A therapy glove's shell needs a front lid over the knuckles, where four finger drives stand and their cables enter. Datum in mm: x to wrist, y to thumb.

1. Drive legs, 13 wide, start from x/y/fan: index −25.5/34.5/7°, middle −30/8.5/1.5°, ring −24.5/−15.5/−6°, little −14.5/−36.2/−15°. Each heel lies 24.9 behind its point, with the cables behind it. Each leg stands on a seat of the base, 13.8 wide, that reaches up into the lid.
2. The lid goes on after the cables are laid.
3. The rear lid starts at a line with corners at 30.6/−35.3, 30.8/−6, 22.5/30 and 9.6/54.6, the middle two rounded to radii of 90 and 80.
4. M2 × 6 tapping screws come from below at 18/32, 14/17, 14/−0.5 and 17.5/−17.5, through 1.5 of the base. There the lid's bosses stand 3.6 above the base's underside, an arch of radius 95 with its crown at y = 2, in cups 4.9 wide inside and 7.6 outside.
5. Between the screws, and from the last to 29.4/−29.8, flat cables 0.8 thick cross ribs 4.5 above the base's underside: two stacked per long finger, one for the little finger. A 30 N pull must not reach their plugs.
6. Indoor use, frequent handling; 1,000 a year.

Because the cables are already in place, the lid has to come straight down over them. Its four notches are therefore open to the front. They are 14.2 mm wide, which leaves 0.6 mm on each side of a leg and 0.2 mm on each side of its seat, and run 3.6 mm past the heel to let the cables through.

The lid is injection moulded in PC-ABS with a 1.6 mm wall, parted along its outer skin. Bosses and tongues all hang along the draw. The bosses are 4.4 mm across at their lower ends; each screw bites 4.5 mm into a pilot hole 4.8 mm deep.

Beside the screws, tongues 1 mm thick reach down to the cables. They leave the stack 0.25 mm less than its free height, so tightening the lid squeezes the cables onto their ribs. The grip against 30 N is to be tested. A low ridge runs back from each notch. It is hollowed from below to the same 1.6 mm wall: if it were solid, the wall there would grow to about 3 mm, nearly twice the rest, and its skin would sink as it cools.

The part in build123d (millimetres):

```python
"""Knuckle cover."""

import functools
import math
from collections import namedtuple
from build123d import *

DRAFT = 1
SLIGHT = 0.6  # draft of ribs, seats and bores
DIGITS = {
    "thumb": (16.5, 61, -34, 38, 23, 76),
    "index": (-25.5, 34.5, -3.6, 7, 0, -0.5),
    "middle": (-30, 8.5, 0.3, 1.5, 0, -3),
    "ring": (-24.5, -15.5, -1, -6, 0, -4),
    "little": (-14.5, -36.2, -5.2, -15, 0, -5.5),
}
LONG_FINGERS = ("index", "middle", "ring")
FINGERS = (*LONG_FINGERS, "little")
Pod = namedtuple("Pod", "teeth axis depth lean stroke spare mouth lip foot heel arch shoulder eye nut screws plate key strap band bevel dowel through")
KNUCKLE = Pod(teeth=56, axis=2.2, depth=8.5, lean=31, stroke=70, spare=3.8, mouth=9, lip=-23.7, foot=5.5, heel=24.9, arch=12.5, shoulder=8, eye=(-5.2, 10.6), nut=18, screws=(15, 21), plate=(11, 8, 2),
              key=(-16.6, 2.5, 2.9), strap=-25.4, through=True, dowel=(10, 10.9), bevel=0.9,
              band=6.7)
CORE_D = 0.8
WALL, SEAM = 1.6, 0.2
FLOOR, FLOOR_END, FLOOR_TAPER = 2.6, 42, 16  # the base's floor carries seats and wing to the palm strap; it thins to a wall under the board
SWELL, SWELL_HALF, SWELL_IN, SWELL_TAPER = 1.6, 19, 15, 10  # the underside is deeper round each slot of the palm strap: by how much, how far along and inward
CROWN_Y, CROWN_Z, ARCH_R, WRIST_CURL = 2, 1.5, 95, 3.5
WING_SLOPE, WING_SOLE, WING_FADE, WING_DEPTH = 70, 1.5, 46.5, 7.5
FRONT_DEPTH, FULL_DEPTH = 4, 11.3
SEAM_LINE = [(30.8, -6, 90), (22.5, 30, 80)]  # where the two covers meet
LITTLE_SIDE, THUMB_SIDE = [(25.3, -36.3, 4), (30.6, -35.3, 1.5)], [(9.6, 54.6, 1.5), (1.5, 52.6, 4)]
KNUCKLE_LID = [(-28.3, 13, 60), (-23.8, -10.1, 50), (-14.8, -27.2, 30), (-7.2, -40.8, 4), (-1.5, -43.7, 1.5), *LITTLE_SIDE, *SEAM_LINE, *THUMB_SIDE, (-23.3, 46.3, 1.5), (-26.3, 32.1, 30)]
HUMP_Y = 1.5
NOTCH_HALF, NOTCH_END, NOTCH_LEVEL = 7.1, 28.5, 8
TENDON_R, TENDON_FLANK = 3, 4  # the ridge behind a notch: its edges' blend, and the spread of its flanks
LID_SCREWS = [(18, 32), (14, 17), (14, -0.5), (17.5, -17.5)]  # one on each side of a long finger's cables
RIB_END = 31.4
LID_CUP = 7.6
WING_SCREWS = [(29, 31), (47, 30.5)]  # the second beside the thumb's cable
GRIPS = dict(zip(DIGITS, [(WING_SCREWS[1], (58.5, 40.5)), *zip(LID_SCREWS, [*LID_SCREWS[1:], (RIB_END - 2, -29.8)])]))  # a low rib runs from a screw across each digit's cables
GRIP_LEVEL, GRIP_SQUEEZE, GRIP_T = 4.5, 0.25, 1  # its top over the sole; how far the cover's tongue is drawn into the cables on it, and that tongue's thickness
LID_PILOT = 1.6
LID_BOSS = 4.4
COVER_SCREW, BOARD_SCREW, LID_SEAT, LID_SPARE = 6, 8, 1.5, 0.3  # lengths; the base under a head; a pilot hole beyond the tip
Strap = namedtuple("Strap", "x y skew span width low")
PALM = Strap(3.3, 5.7, 14.3, 46.9, 17, -32.5)
BOARD_Z = 4.2
BOARD_T = 1
BOARD_HOLES = [(x, HUMP_Y + side * 18.4) for x in (45, 77) for side in (-1, 1)]


def digit(name):
    x, y, z, fan, pitch, roll = DIGITS[name]
    return Pos(x, y, z) * Rot(0, 0, -fan) * Rot(0, -pitch, 0) * Rot(90 - roll, 0, 0)


def point(frame, x=0, y=0, z=0):
    return (frame * Pos(x, y, z)).position


def way(frame, x, y, z):
    return (point(frame, x, y, z) - frame.position).normalized()


def polar(r, angle):
    return r * math.cos(math.radians(angle)), r * math.sin(math.radians(angle))


def lean(height, angle=SLIGHT):
    return height * math.tan(math.radians(angle))


def turns(corners, closed=True):
    """For each corner (x, y, radius): its place, the ways in and out, the angle turned to the left, and its radius."""
    spots, out = [Vector(c[0], c[1]) for c in corners], []
    for k, spot in enumerate(spots):
        come, go = (spot - spots[k - 1]).normalized(), (spots[(k + 1) % len(spots)] - spot).normalized()
        come, go = (go if k == 0 and not closed else come), (come if k == len(spots) - 1 and not closed else go)
        out.append((spot, come, go, math.atan2(come.cross(go).Z, come.dot(go)), corners[k][2] if len(corners[k]) > 2 else 0))
    return out


def grown(corners, by, closed=True):
    """The same corners, moved to the right of their way: outward, if they run anticlockwise."""
    out = []
    for spot, come, go, angle, r in turns(corners, closed):
        spot += (come + go).normalized().cross(Vector(0, 0, 1)) * (by / math.cos(angle / 2))
        out.append((spot.X, spot.Y, r and max(r + math.copysign(1, angle) * by, 0.2)))
    return out


def edges_of(corners, closed=True):
    """Lines and tangent arcs through the corners."""
    arcs = [(spot - come * (t := r * math.tan(abs(angle) / 2)), come, spot + go * t) for spot, come, go, angle, r in turns(corners, closed)]
    out = []
    for k, (start, come, end) in enumerate(arcs):
        if (end - start).length > 1e-6:
            out.append(Edge.make_tangent_arc(start, come, end))
        following = arcs[(k + 1) % len(arcs)][0]
        if (closed or k < len(arcs) - 1) and (following - end).length > 1e-6:
            out.append(Edge.make_line(end, following))
    return out


def outline(corners, by=0):
    return Face(Wire(edges_of(grown(corners, by))))


def tower(corners, z0, z1, draft=DRAFT, true_at=0, by=0):
    """An upright prism that narrows upward by the draft, and has the corners' size at the height true_at."""
    return Solid.make_loft([Pos(0, 0, z) * outline(corners, by - lean(z - true_at, draft)).outer_wire() for z in (z0, z1)], ruled=True)


def strip(path, width):
    """The corners of a strip along its middle line."""
    return grown(path, width / 2, False) + grown(path, -width / 2, False)[::-1]


def post(x, y, d, z0, z1, draft=SLIGHT):
    """A round boss or pin, d across at z0, that narrows toward z1."""
    plane = Plane((x, y, z0), z_dir=(0, 0, z1 - z0))
    return Solid.make_cone(d / 2, d / 2 - lean(abs(z1 - z0), draft), abs(z1 - z0), plane) if draft else Solid.make_cylinder(d / 2, abs(z1 - z0), plane)


def ramp(t):
    t = min(max(t, 0), 1)
    return t * t * (3 - 2 * t)


def blend_low(a, b, k):
    """The lower of two heights, with the crease between them rounded."""
    return min(a, b) - k * math.log1p(math.exp(-abs(a - b) / k))


WING_AT = point(digit("thumb"), KNUCKLE.nut, WING_SOLE)
WING_TURN = math.degrees(math.atan2(way(digit("thumb"), 0, 1, 0).X, way(digit("thumb"), 0, 1, 0).Y))


def sole(x, y):
    """Height of the shell's underside."""
    across, (c, s) = y - CROWN_Y, polar(1, WING_TURN)
    arch = CROWN_Z - across ** 2 / (2 * ARCH_R) - WRIST_CURL * ramp((x - 20) / 65) * (across / 35) ** 4
    trace = blend_low(-blend_low(-WING_AT.Y + (x - WING_AT.X) * s / c, -WING_FADE - 10 * ramp((x - 54) / 20), 2), 78, 3)
    return blend_low(arch, WING_AT.Z - (y - trace) * c * math.tan(math.radians(WING_SLOPE)), 3.5)


def depth(x, y):
    """From the underside to the outer skin: thin over the knuckles, deep behind them."""
    across = y - CROWN_Y
    full = ramp((x + 27 - min((y - 12) ** 2 / 110, 22)) / 36) * (1 - 0.5 * ramp((x - 48) / 38)) / (1 + (across / 35) ** 4)
    back = FRONT_DEPTH + (FULL_DEPTH - FRONT_DEPTH) * full
    wing = ramp((across - 24) / 24) * ramp((x + 8) / 30) * (1 - ramp((x - 44) / 22))
    return back + (WING_DEPTH - back) * wing


def floor_t(x, y):
    """From the underside to the floor's inside; beside the board, where the arch falls away, it stays thick for longer."""
    return WALL + (FLOOR - WALL) * ramp((FLOOR_END + (y - CROWN_Y) ** 2 / 50 - x) / FLOOR_TAPER)


def swell(x, y):
    """How far the underside stands out of the sole, beside the hand's pad."""
    at = point(strap_frame(PALM).inverse(), x, y)
    return SWELL * ramp((SWELL_HALF - abs(at.X)) / SWELL_TAPER) * ramp((abs(at.Y) - PALM.span + SWELL_IN) / SWELL_TAPER)


def normal(x, y):
    return Vector(sole(x - 0.1, y) - sole(x + 0.1, y), sole(x, y - 0.1) - sole(x, y + 0.1), 0.2).normalized()


def on_shell(x, y, height):
    return Vector(x, y, sole(x, y)) + normal(x, y) * height


@functools.cache
def stations():
    """Rows of (x, y) across the shell, evenly spaced along its arch."""
    rows = []
    for x in range(-44, 105, 4):
        ys, run = [-60], [0]
        while ys[-1] < 0 or sole(x, ys[-1]) > -62:
            ys.append(ys[-1] + 0.05)
            run.append(run[-1] + math.hypot(0.05, sole(x, ys[-1]) - sole(x, ys[-2])))
        rows.append([(x, ys[next(i for i, s in enumerate(run) if s >= run[-1] * k / 40 - 1e-9)]) for k in range(41)])
    return rows


@functools.cache
def below(skin, offset):
    """All that lies under the "sole" raised by the offset, or under the "underside", the "floor" or the "top" sunk by it."""
    height = {"underside": lambda x, y: -swell(x, y), "floor": floor_t, "top": depth}
    grid = [[on_shell(x, y, offset if skin == "sole" else height[skin](x, y) - offset) for x, y in row] for row in stations()]
    sections = [Edge.make_spline(row, parameters=list(range(len(row)))) for row in grid]
    return Solid.extrude(Shell.make_loft([Wire([s]) for s in sections]).faces()[0], (0, 0, -120))


def upright(name, x0, x1, half, level, r=0):
    """Corners in plan of a strip of a finger's frame at that level."""
    return [(*tuple(point(digit(name), x, level, z))[:2], r) for x, z in ((x0, half), (x1, half), (x1, -half), (x0, -half))]


def strap_frame(strap):
    return Pos(strap.x, strap.y) * Rot(0, 0, strap.skew)


def boss_level(x, y):
    return round(sole(x, y) + 3.6, 1)


def layers(name):
    """A long finger's two cables lie one on the other."""
    return 2 if name in LONG_FINGERS else 1


def grip_tongue(name):
    """It hangs from a cover beside a screw and squeezes a digit's cables onto their rib, so that no pull reaches the plugs."""
    start, end = map(Vector, GRIPS[name])
    short = (end - start).normalized() * (LID_CUP / 2 + 0.4)
    return tower(strip([tuple(start + short)[:2], tuple(end - short)[:2]], GRIP_T), -10, 20, -SLIGHT, true_at=8) - below("sole", GRIP_LEVEL + layers(name) * CORE_D - GRIP_SQUEEZE)


def tendon(name, by=0):
    """The low ridge that runs back from a finger's notch, or the hollow that lies so far under its skin."""
    frame, sections, low = digit(name), [], 2 * by  # a hollow reaches deeper, so that it opens into the cover's inside
    for x, rise, half in ((2, -1.2, 8.2), (14, 0.7, 8.2), (27, 1.5, 7.7), (38, 0.3, 6.6), (47, -1.6, 5.5)):
        at = point(frame, x, 8)
        level = on_shell(at.X, at.Y, depth(at.X, at.Y)).Z - DIGITS[name][2] + rise
        slope = math.tan(math.asin(normal(at.X, at.Y).Y) - math.radians(DIGITS[name][5]))
        corners = [(-z, level + dy + z * slope, r) for dy, z, r in ((0, -half, TENDON_R), (0, half, TENDON_R), (-4 - low, half + TENDON_FLANK + low, 0), (-4 - low, -half - TENDON_FLANK - low, 0))]
        sections.append(frame * Pos(x, 0, 0) * Rot(0, 90, 0) * Wire(edges_of(grown(corners, -by))))
    return Solid.make_loft(sections)


@functools.cache
def knuckle_cover_skin():
    with BuildPart() as skin:
        add(below("top", 0))
        for name in FINGERS:
            add(tendon(name))
    return skin.part


def lid_bosses(spots):
    """Bosses that hang from a cover, and their drafted pilot holes, which have their size half way down."""
    levels = [boss_level(x, y) if (x, y) not in BOARD_HOLES else BOARD_Z + BOARD_T for x, y in spots]
    deep = [(BOARD_SCREW - BOARD_T if spot in BOARD_HOLES else COVER_SCREW) - LID_SEAT + LID_SPARE for spot in spots]
    return [post(x, y, LID_BOSS, z, 26, -DRAFT) for (x, y), z in zip(spots, levels)], [post(x, y, LID_PILOT + 2 * lean(1 + h / 2), z - 1, z + h) for (x, y), z, h in zip(spots, levels, deep)]


@functools.cache
def knuckle_cover_inside():
    """The cover as its inside and edges shape it; it runs on above the skin."""
    bosses, pilots = lid_bosses(LID_SCREWS)
    with BuildPart() as body:
        add(tower(KNUCKLE_LID, -30, 24, -SLIGHT, by=-SEAM / 2))
        for name in FINGERS:
            add(tower(upright(name, -15, NOTCH_END, NOTCH_HALF, NOTCH_LEVEL, 0.8), -31, 25, SLIGHT, true_at=6), mode=Mode.SUBTRACT)
        add(below("top", WALL), mode=Mode.SUBTRACT)
        for name in FINGERS:
            add(tendon(name, WALL), mode=Mode.SUBTRACT)  # a solid ridge would sink as it cools
        add(bosses)
        add([grip_tongue(name) for name in FINGERS])
        add(pilots, mode=Mode.SUBTRACT)
    return body.part


with BuildPart() as cover:
    add(knuckle_cover_inside())
    add(knuckle_cover_skin(), mode=Mode.INTERSECT)

result = cover.part
```
